One a year: the front half of the cover round an indoor robot's base. x is across, y to the rear from the wheel axle, z up from the floor.

It seats on shimmed posts at x ±300, y -288.5, with M4 threads at z 51 and 127, and on flat decks at z 147.5 with M4 nuts at x ±211, ±286 and ±327, y -198, -121 and -40. A rear half meets it at y 0.

The skirt stands on top. Its foot runs from x ±286 at y 0 to x ±147 at y -206, with M5 bolts at x ±70, y -188 and x ±241, y -35. Leads and the column pass up inside it.

The front face holds an M18 sensor at z 105, a 12 mm button at z 65, and a bracket on two M4 screws at x ±91, z 50. Castors sweep to y -285.5. Doorways are 850 mm wide, sills 10 mm high. Pupils will kick it.

Kicks decide the gauge: 1.52 mm DC01, laser-cut and folded, needs no tooling and dents less than thinner skin.

The plan is half a hexagon, 660 mm wide at the front and 732 at the middle, which leaves 59 mm each side in a doorway. The front panel's inner face lies on the shimmed posts and clears the castors by 3 mm. Three flanges hang from the top panel to z 25, well above a sill. They are separate at the corners, with a 0.3 mm gap, so each is a plain fold and nothing needs welding.

The top panel is cut away inside the skirt, leaving a 30 mm ledge for its bolts. This also lets the half slide in from the front past the column. It stops 0.5 mm short of the middle, so the two halves never fight.

Ten M4 clearance holes of 4.5 mm fix it to posts and decks. The sensor's hole is 18.5 mm and the button's 12.2.

The model, in FreeCAD:

```python
"""Front cover."""

import FreeCAD as App
import Part
from FreeCAD import Vector

COVER_T = 1.52
SEAM = 0.5  # each half shell stops this far short of the middle
CORNER_GAP = 0.3  # between two flanges that meet at a box corner
CLEAR = {3: 3.4, 4: 4.5, 5: 5.5, 6: 6.6, 8: 9, 10: 10.5}
SIDES = (1, -1)  # the robot's left (+x) and right (-x)
BASE_PLAN = (366, 330, 290)
BASE_Z0, BASE_Z1 = 25, 149
POST_X, POST_SCREW_Z = 300, (51, 127)
DECK_SCREWS = ((211, 198), (286, 121), (327, 40))
LINE_SCREW_X, LINE_SCREW_Z = 91, 50
SENSOR_HOLE, SENSOR_Z = 18.5, 105  # M18 x 1 barrel
BUTTON_HOLE, BUTTON_Z = 12.2, 65
SKIRT_PLAN = (286, 147, 206)
SKIRT_FLANGE, SKIRT_BOLT_IN, SKIRT_BOLTS = 30, 18, ((-70,), (-70, 70), (70,))  # along each wall
UP = Vector(0, 0, 1)
DOWN = Vector(0, 0, -1)
BACK = Vector(0, 1, 0)


def holes(points, way, d, depth=8):
    """Drills along way, centred on the outer face."""
    return [Part.makeCylinder(d / 2, depth, p - way * (depth / 2), way) for p in points]


def crossings(lines):
    """Corners of the flat polygon whose sides lie on these lines, each a point and a direction."""
    return [p + u * ((q - p).cross(v).dot(u.cross(v)) / u.cross(v).Length ** 2) for (p, u), (q, v) in zip(lines[-1:] + lines, lines)]


def sides_of(corners):
    return [(a, (b - a).normalize()) for a, b in zip(corners, corners[1:] + corners[:1])]


def shrunk(corners, normal, insets):
    return crossings([(a + normal.cross(u) * inset, u) for (a, u), inset in zip(sides_of(corners), insets)])


def half_plan(plan, z, seam=0):
    """The front half of a six-sided plan, from the right seam round the front to the left seam."""
    w, f, d = plan
    x = w - (w - f) * seam / d
    return [Vector(-x, -seam, z), Vector(-f, -d, z), Vector(f, -d, z), Vector(x, -seam, z)]


def polygon(*corners):
    return Part.Face(Part.makePolygon(list(corners) + [corners[0]]))


def cover_sheet():
    """Folded sheet metal; the inside radius of a bend is one thickness."""
    rim = half_plan(BASE_PLAN, BASE_Z1, SEAM)
    opening = shrunk(half_plan(SKIRT_PLAN, BASE_Z1, SEAM), UP, [SKIRT_FLANGE] * 3 + [0])
    setback = 2 * COVER_T
    through = DOWN * COVER_T

    flat = shrunk(rim + opening[::-1], UP, [setback] * 3 + [0] * 5)
    top = polygon(*flat).extrude(through)
    parts = []

    # Flanges
    gap = COVER_T + CORNER_GAP
    right = rim[1] + (rim[0] - rim[1]).normalize() * gap
    left = rim[2] + (rim[3] - rim[2]).normalize() * gap
    for a, b in ((rim[0], right), (rim[1], rim[2]), (left, rim[3])):
        inward = UP.cross((b - a).normalize())
        high, low = DOWN * setback, DOWN * (BASE_Z1 - BASE_Z0)
        parts.append(polygon(a + high, b + high, b + low, a + low).extrude(inward * COVER_T))

    # Bends
    for a, b in zip(flat[:3], flat[1:4]):
        section = polygon(a, b, b + through, a + through)
        parts.append(section.revolve(a + DOWN * setback, (b - a).normalize(), 90))

    return top.multiFuse(parts).removeSplitter()


SKIRT_FOOT = half_plan(SKIRT_PLAN, BASE_Z1)
SKIRT_FOOT_BOLTS = []
for a, b, row in zip(SKIRT_FOOT, SKIRT_FOOT[1:], SKIRT_BOLTS):
    along = (b - a).normalize()
    for u in row:
        SKIRT_FOOT_BOLTS.append((a + b) * 0.5 + along * u + UP.cross(along) * SKIRT_BOLT_IN)
COVER_FACE_SCREWS = [Vector(s * POST_X, -BASE_PLAN[2], z) for s in SIDES for z in POST_SCREW_Z]
COVER_TOP_SCREWS = [Vector(s * x, -y, BASE_Z1) for s in SIDES for x, y in DECK_SCREWS]
LINE_SCREWS = [Vector(s * LINE_SCREW_X, -BASE_PLAN[2], LINE_SCREW_Z) for s in SIDES]
SENSOR = Vector(0, -BASE_PLAN[2], SENSOR_Z)
BUTTON = Vector(0, -BASE_PLAN[2], BUTTON_Z)

cutters = holes(COVER_FACE_SCREWS, BACK, CLEAR[4])
cutters += holes(COVER_TOP_SCREWS, DOWN, CLEAR[4])
cutters += holes(SKIRT_FOOT_BOLTS, DOWN, CLEAR[5])
cutters += holes([SENSOR], BACK, SENSOR_HOLE)
cutters += holes([BUTTON], BACK, BUTTON_HOLE)
cutters += holes(LINE_SCREWS, BACK, CLEAR[4])

result = cover_sheet().cut(cutters)
Part.show(result)
```
